The controls of a top-loading steriliser stand behind its lid, on a steel deck 505 wide. This is their housing; a standing operator reads it over the lid.

From the deck's centre, y to the rear:
- Foot: on a foam strip 2 mm high, outer edge at y = 156 in front; its sides run from x = ±238 there to ±244 at the rear.
- Rear: open; a chassis 476 × 110 stands there at y = 268.
- Lid cover: reaches y = 121, up to z = 127.
- Handwheel: reaches y = 45, from z = 167 to 241; leave 50 mm for knuckles.
- Keypad, centre x = -147: panel 154 × 148, opening 128 × 128, M4 studs at ±70 and ±62 from its centre.
- Openings: printer 78 square at x = 30; round ones of 50, 16 and 25 at x = 115, 163 and 203. These units snap into up to 3.6 mm, including a 0.5 mm film.
- Encloses mains wiring, so it must not feed a flame. Ethanol wiping.
- 600 a year, without large moulding tools.

Thermoforming needs only a simple former, and it suits a large shell with one skin. I use flame-retardant ABS with a finished wall of 3 mm; with the film that makes 3.5, which the snap-in units accept. The sheet must start thicker, because forming stretches it: the shell, with the floor that is trimmed off, has about 0.33 m² against 0.15 m² at its open rear, or 2.2 times as much. Sheet of 3 mm would end at about 1.4 mm on average, so the wall drawn takes sheet of about 6.5 mm. It will not come out even; where it is over 3.1 mm round a snap-in opening, it is routed down from behind.

The shell comes off its former toward the open rear. Its sides and roof therefore taper by 3 degrees, and no surface undercuts. The outer corners have radii of 7 to 8 mm, so the sheet does not thin sharply.

The instrument faces lean back at 55 degrees from level, to be read from above. The front wall stands at y = 157, clear of the lid cover. Above it the left part's rounded nose reaches forward to y = 104, which leaves 59 mm behind the wheel. The left part is the taller: its sloping face keeps 153 mm flat between the rounded edges, for the 148 mm keypad. The right part carries the other instruments. All openings are routed after forming, so they come out exact however the sheet shrinks.

CAD program (FreeCAD, mm):

```python
"""Console."""

import math

import FreeCAD as App
import Part
from FreeCAD import Vector

SKIN, DRAFT = 3, 3  # formed shells
SLOPE, CONSOLE_BACK, CONSOLE_FRONT, CHIN_Z, CONSOLE_R, CONSOLE_GAP = 55, 270, 157, 136, 8, 2
PODS = [(-243, -48, 311, 101, 176), (-150, 243, 289, 130, 171)]  # left x, right x, top, nose y, nose z
KEYPAD_STUDS, KEYPAD_WINDOW = [(x, y) for x in (-70, 70) for y in (-62, 62)], (128, 128)
PRINTER_AT = (30, 77)
PRINTER_CUT = 78
ROUNDS = [((115, 92), 50), ((163, 92), 16), ((203, 92), 25)]  # gauge, steam button, power switch: place, hole
LEAN = math.tan(math.radians(DRAFT))


def on_face(pod, x=0, up=0):
    """A place on a sloping face of the console, up from its nose."""
    nose = App.Placement(Vector(0, *PODS[pod][3:]), App.Rotation(Vector(1, 0, 0), SLOPE))
    return nose * App.Placement(Vector(x, up, 0), App.Rotation())


def roof(pod, y):
    """Height of the console's roof, which falls toward the front by the draft."""
    top, nose_y, nose_z = PODS[pod][2:]
    return top + (y - nose_y - (top - nose_z) / math.tan(math.radians(SLOPE))) * LEAN


KEYPAD_AT = on_face(0, -147, 85)


def polygon_face(points):
    return Part.Face(Part.makePolygon(points + points[:1]))


def long_edges(shape):
    """The edges that run the whole 600 mm along x, from the lowest to the highest."""
    return sorted([e for e in shape.Edges if e.BoundBox.XLength > 599], key=lambda e: e.CenterOfMass.z)


def console_body(inset, past=0):
    """The console's outside, or with inset the room in it; past runs on beyond the trim lines."""
    pods = []
    for k, (left, right, top, nose_y, nose_z) in enumerate(PODS):
        outline = [(330, -40), (330, roof(k, 330)), (nose_y + (top - nose_z) / math.tan(math.radians(SLOPE)), top), (nose_y, nose_z), (CONSOLE_FRONT, CHIN_Z), (CONSOLE_FRONT, -25)]
        profile = polygon_face([Vector(-300, y, z) for y, z in outline])
        if inset:
            profile = profile.makeOffset2D(-inset, join=2)
        pod = profile.extrude(Vector(600, 0, 0))
        pod = pod.makeFillet(CONSOLE_R + inset, [long_edges(pod)[2]])  # under the chin
        pod = pod.makeFillet(CONSOLE_R - inset, long_edges(pod)[-3:-1])  # nose and top of the slope

        plan = [(x + s * (inset + back * LEAN), CONSOLE_BACK - back) for x, s, back in ((left, 1, 200), (right, -1, 200), (right, -1, -past), (left, 1, -past))]
        trim = polygon_face([Vector(x, y, CONSOLE_GAP - past) for x, y in plan])
        pod = pod.common(trim.extrude(Vector(0, 0, 400)))

        ends = sorted(pod.Faces, key=lambda f: f.CenterOfMass.x)
        rims = [e for e in ends[0].Edges + ends[-1].Edges if e.CenterOfMass.y < CONSOLE_BACK - 1 and e.CenterOfMass.z > CONSOLE_GAP + 1]
        pods.append(pod.makeFillet(CONSOLE_R - 1 - inset, rims))
    return pods[0].fuse(pods[1]).removeSplitter()


def rounded_cutter(width, height, r, x=0, y=0):
    """A cutter through the skin, down from z = 0, with rounded corners."""
    box = Part.makeBox(width, height, SKIN + 1, Vector(x - width / 2, y - height / 2, -SKIN - 1))
    return box.makeFillet(r, [e for e in box.Edges if e.BoundBox.ZLength > SKIN])


def round_cutter(r, x, y):
    return Part.makeCylinder(r, SKIN + 1, Vector(x, y, -SKIN - 1))


def instrument_holes(more=0):
    cuts = [rounded_cutter(PRINTER_CUT + more, PRINTER_CUT + more, 3, *PRINTER_AT)]
    for place, d in ROUNDS:
        cuts.append(round_cutter((d + more) / 2, *place))
    return cuts


console = console_body(0).cut(console_body(SKIN, 5))

keypad_holes = [rounded_cutter(*KEYPAD_WINDOW, 4)]
keypad_holes += [round_cutter(2.25, x, y) for x, y in KEYPAD_STUDS]
holes = [c.transformed(KEYPAD_AT.toMatrix()) for c in keypad_holes]
holes += [c.transformed(on_face(1).toMatrix()) for c in instrument_holes()]
console = console.cut(holes)

result = console
Part.show(result)
```
